We need the piece that takes the screws of the base gear in a table robot. The gear's flange is 147 mm across. Take its top face as z = 0. Twelve M5 screws come up through it, evenly spaced on a 132 mm circle, and end at z = 5. Each is tightened to 5.5 kN from below. When the last ten go in, nobody can reach the top side, because the turret already covers it.

The gear's body, 115 mm across, carries on upward through the middle. A rubber dust seal round that body needs a flat face to stand on and 8 mm of height, and the turning plate that it wipes is at z = 13. The turret's bore round all this is 163 mm. The place is dry and greasy. 400 a year.

Loose nuts could not be held from above, so one ring carries all the threads. The height is settled by the seal: 13 mm less its 8 leaves 5 mm, which is also where the screws end.

That gives each M5 thread one diameter of engagement. The pull of 5.5 kN over roughly 59 mm2 of thread is 93 MPa in shear, well inside what S355 bears. The ring is laser-cut from plate, since it is flat and needs no turned fit, then drilled and tapped in a jig and zinc plated.

Outside it matches the flange at 147 mm, 8 mm clear of the turret's bore. The 116 mm hole passes the gear's body with 0.5 mm a side, so the screws place the ring and not the body. Its plain top face is the seal's seat.

The model, in OpenSCAD:

```openscad
// Nut ring.

$fn = 240;

GEAR_32_OD = 147;
GEAR_32_PCD = 132;
GEAR_32_N = 12;
GEAR_32_BODY = 115;
NUT_RING_T = 5;
NUT_RING_TAP_D = 5;
eps = 0.01;

module circle_of(pcd, count, start = 0.5) {
    for (k = [0 : count - 1])
        rotate([0, 0, (k + start) * 360 / count])
            translate([pcd / 2, 0, 0])
                children();
}

// Threads are plain, at the major diameter.
module nut_ring_taps() {
    circle_of(GEAR_32_PCD, GEAR_32_N)
        translate([0, 0, -eps])
            cylinder(h = NUT_RING_T + 2 * eps, d = NUT_RING_TAP_D);
}

module ring() {
    difference() {
        cylinder(h = NUT_RING_T, r = GEAR_32_OD / 2);
        translate([0, 0, -eps])
            cylinder(h = NUT_RING_T + 2 * eps, r = GEAR_32_BODY / 2 + 0.5);
        nut_ring_taps();
    }
}

ring();
```
